This disc breaks spray liquid into droplets by spinning, at 2,000 to 14,000 rpm as the pilot chooses. Four hang under each drone; 8,000 a year.

Datum: the flat end of the motor's housing, with the shaft pointing down. The shaft is 6 mm with a flat 2.5 mm from its axis along its last 12 mm, and ends 25 mm down with an M3 thread in it. A fixed shroud above has an 84.6 mm rim that ends 19 mm down. From its underside a jet throws up to 3.5 litres a minute inward and down at 30°, and meets the axis region about 18 mm down. The liquid must leave evenly all round the edge. The motor gives 0.1 N m lasting, 0.3 N m at peak.

Pesticide and fertiliser run over it all day. It must come off with a screwdriver or key for cleaning.

It has to be light, true and proof against chemicals, with fine channels, so I mould it in acetal. The channels then cost nothing extra.

The hub rises 11 mm round the shaft, so the jet hits it and the liquid spreads before it reaches the dish. Eighteen radial ribs, 1.1 to 1.4 mm thick with their draft, start 18 mm from the axis. They bring the liquid up to speed and share it out round the edge. The dish rises gently outward and is about 2 mm thick.

At 83 mm across, the edge runs at 61 m/s at 14,000 rpm. The stress is at most about density times speed squared, 5 MPa. Throwing 3.5 litres a minute at that speed takes 0.15 N m, more than the motor's lasting torque, so full flow and full speed go together only briefly.

A D-shaped bore drives the disc, and one M3 screw from below holds it. The ribs stay 1.5 mm below the shroud's rim.

The part in build123d (millimetres):

```python
"""Atomizer disc. z points up, and the flat end of the motor's housing lies at z = ATOMIZER_END."""

import math
from functools import cache
from build123d import *

ATOMIZER_END = -383
DISC_D = 84
DISC_Z = -404
Z = Vector(0, 0, 1)
CUT, KEEP = Mode.SUBTRACT, Mode.INTERSECT


def rect(x0, x1, y0, y1): return [(x0, y0), (x1, y0), (x1, y1), (x0, y1)]


def outline(points, r=0, inset=0, z=0):
    """A sketch through corners (x, y) or (x, y, radius), moved in by inset, with its corners rounded."""
    if sum(a[0] * b[1] - a[1] * b[0] for a, b in zip(points, points[1:] + points[:1])) < 0:
        points = points[::-1]
    corners, arcs = [Vector(p[0], p[1], z) for p in points], []
    for k, p in enumerate(corners):
        a, b = (p - corners[k - 1]).normalized(), (corners[(k + 1) % len(corners)] - p).normalized()
        turn = math.atan2(a.cross(b).Z, a.dot(b))
        p += Z.cross(a + b) * (inset / (1 + a.dot(b)))
        radius = points[k][2] if len(points[k]) > 2 else r
        radius = radius and max(radius - math.copysign(1, turn) * inset, 0.6)
        run = radius * abs(math.tan(turn / 2))
        arcs.append((p - a * run, p + (b - a).normalized() * (radius / math.cos(turn / 2) - radius), p + b * run))
    edges = []
    for arc, following in zip(arcs, arcs[1:] + arcs[:1]):
        if (arc[0] - arc[2]).length > 1e-6:
            edges.append(Edge.make_three_point_arc(*arc))
        if (arc[2] - following[0]).length > 1e-6:
            edges.append(Edge.make_line(arc[2], following[0]))
    return Face(Wire(edges))


def pad(points, r, z0, z1, draft=0, mode=Mode.ADD, inset=0, on=Plane.XY):
    """Extrudes an outline from z0 to z1; with draft it narrows toward z1."""
    sketch = outline(points, r, inset, z0)
    extrude(on * (sketch if (sketch.normal_at().Z > 0) == (z1 > z0) else -sketch), abs(z1 - z0), taper=draft, mode=mode)


def turned(profile, mode=Mode.ADD, on=Plane.XY):
    """Revolves a profile of (r, z) or (r, z, radius) about the plane's z."""
    revolve(on * (Plane.XZ * outline(profile)), Axis(on.origin, on.z_dir), mode=mode)


DISC_HUB = (ATOMIZER_END - 14, DISC_Z - 4)


@cache
def make_atomizer_disc():
    r, z = DISC_D / 2 - 0.5, DISC_Z
    with BuildPart() as disc:
        for k in range(18):
            pad(rect(18, r - 1, -0.75, 0.75), 0, z - 5, z + 0.5, 2, on=Plane.XY.rotated((0, 0, 20 * k)))
        turned([(12, DISC_HUB[1] - 1), (r, z - 2.5), (r, z + 1), (12, z + 1)], KEEP)
        turned([(1.7, DISC_HUB[1] - 2), (12, DISC_HUB[1] - 2, 6), (r, z - 3.4), (r, z - 1.6), (12, DISC_HUB[1], 6), (5.6, DISC_HUB[1]), (5.4, DISC_HUB[0]), (1.7, DISC_HUB[0])])
        extrude(d_shaft(6.02, DISC_HUB[1]), DISC_HUB[0] - DISC_HUB[1], Z, taper=-0.55, mode=CUT)
    return disc.part


def d_shaft(d, z):
    """The section of a shaft end with a driving flat."""
    return Face(Wire.make_circle(d / 2, Plane.XY.offset(z))).split(Plane.YZ.offset(d / 2 - 0.5), Keep.BOTTOM)


result = make_atomizer_disc()
```
